One M4 screw runs through a hollow elbow axle and keeps a steel strap on each end. Design the nut at its far end. Nobody can reach it with a spanner once the arm is built, so it must hold itself against turning.

From the strap's outer face:
- Strap: a 9.06 mm square hole, centred on the screw.
- Axle: ends 0.1 mm inside this face, with a recess 6.2 mm across and 2.8 mm deep.
- Plastic pocket round the nut: 15.4 mm across, with two flat sides 13.3 mm apart.
- A shell closes the pocket 1.6 mm outside the face.
- The screw's end reaches 1.2 mm outside the face.

It is tightened to 1.5 N m. Sweat is present. Volume: 1,500 a year.

Only 1.6 mm is free outside the strap, too little for an M4 thread. So the nut grows inward: a 6 mm boss, 2.7 mm long, passes the strap's square hole and enters the axle's recess. With the 1.3 mm flange, that gives 4 mm of thread.

The flange is 15 mm across, with two flats milled at 13 mm, and the pocket holds these while the screw is turned. It overlaps the square hole by about 2 mm at the flats. 1.5 N m pulls with about 1.5 / (0.2 x 0.004) = 1.9 kN, which shears the flange round the boss with 77 MPa. Bending loads the nut harder. Taken as a ring that is pulled at the thread's 2 mm radius and borne at about 5 mm, it has 1.9 kN x 3 mm / 2π = 0.9 N m on the section at each side of the bore. With a section modulus of 3.75 mm³, that is about 240 MPa at the boss's end. Annealed 303 may yield at that; cold-drawn bar, at about 400 MPa, holds.

303 stainless stands the sweat and cuts well. The nut is turned from cold-drawn bar, boss outward, and tapped.

The part in CadQuery (millimetres):

```python
"""End nut. z = 0 is the strap's outer face, and the boss points to -Z. The plastic pocket holds its flats. With the screw out, the straps are sprung off the axle."""

import cadquery as cq

WASHER_D = 13
WASHER_T = 1.3
NUT_D = 15
NUT_BOSS = (6, 2.7)


def half_section(points):
    """The closed outline (r, z) of a round piece, to revolve about Z."""
    return cq.Workplane("XZ").polyline(points).close()


END_NUT = [(NUT_BOSS[0] / 2 - 0.3, -NUT_BOSS[1]), (NUT_BOSS[0] / 2, 0.3 - NUT_BOSS[1]), (NUT_BOSS[0] / 2, 0), (NUT_D / 2, 0), (NUT_D / 2, WASHER_T)]

result = (
    half_section([(2, -NUT_BOSS[1]), *END_NUT, (2, WASHER_T)])
    .revolve(360, (0, 0, 0), (0, 1, 0))
    .intersect(cq.Workplane("XY").box(2 * NUT_D, WASHER_D, NUT_D))
)
```
